**Background:** Between a transformer's two windings stands a paper barrier. The high-voltage winding is wound round it, but oil has to rise between the two. A spacer layer keeps that duct open.

**What it has to do**

- Fill the space from the barrier's outside, radius 164.5 mm, to the winding's inside, radius 170.5 mm.
- Support the winding over its height of 520 mm.
- Carry enamelled copper strip, 3.55 × 1.8 mm, wound directly on it under tension.
- Leave at least three quarters of the duct's circumference open to rising oil.
- Allow for eight end spacers, 20 mm wide, that cross the duct's ends every 45°, the first at 22.5°.
- Insulate: the duct is part of a 20 mm gap tested at 50 kV.
- Withstand oven drying, then mineral oil at up to 100 °C.

One is needed for each of three coils, so 900 a year.

Upright sticks keep a duct open, but loose ones would have to be held while the copper is wound over them. Here pressboard sticks are glued to paper as a ladder, and one turn of it goes round the barrier. Both materials insulate and soak up oil.

The paper, 0.3 mm thick, faces outward. It gives the first layer of strip a surface to lie on between sticks, and the sticks' other side stands on the barrier.

There are 24 sticks, one every 15°, so the winding is supported about every 45 mm. Each is 8 mm wide. Together they cover 24 × 8 = 192 mm of a 1,034 mm circumference, which leaves 81 % open.

Because 24 is three times eight, every third stick can stand in line with an end spacer, where the oil's way is already blocked. The spacers are wider than the sticks, though: at the duct's two ends 8 × 20 + 16 × 8 = 288 mm is covered, and only 72 % stays open. Between the ends the duct has its three quarters; at the ends it misses them. The sticks must therefore be 6 mm wide, not 8: then 8 × 20 + 16 × 6 = 256 mm is covered there, and just over 75 % stays open. The sticks run the winding's full 520 mm, so no turn at either end hangs over the duct.

The model, in CadQuery:

```python
"""Outer barrier mat."""

import cadquery as cq

DUCT, COIL_DUCT = 6, 5  # beside the barrier, and within a winding
STICKS, STICK_W, MAT_PAPER = 24, 8, 0.3  # a duct is a ladder mat: pressboard sticks, glued on paper
LV_BUILD = 20
LV_R = (125.5, 125.5 + LV_BUILD + COIL_DUCT)
BARRIER_R = (LV_R[1] + DUCT, 164.5)
HV_BUILD = 14.8  # strip and paper of one half
HV_INNER_R = (BARRIER_R[1] + DUCT, BARRIER_R[1] + DUCT + HV_BUILD)  # 20 from the low-voltage winding, for the 50 kV test
HV_H = 520


def row(count, pitch):
    """Evenly spaced places about 0."""
    return [(k - (count - 1) / 2) * pitch for k in range(count)]


STICK_ANGLES = [90 + a for a in row(STICKS - 2, 360 / STICKS)]  # only the first, -67.5, is used here; counted from it, every third stick meets an end spacer
inner = BARRIER_R[1]
outer = HV_INNER_R[0]
height = HV_H

# the sticks end halfway into the paper
sticks = (
    cq.Workplane("XY")
    .polarArray(inner, STICK_ANGLES[0], 360, STICKS)
    .rect(2 * (outer - inner) - MAT_PAPER, STICK_W)
    .extrude(height)
    .cut(cq.Workplane("XY").circle(inner).extrude(height))
)

result = (
    cq.Workplane("XY")
    .circle(outer)
    .circle(outer - MAT_PAPER)
    .extrude(height)
    .union(sticks)
)
```
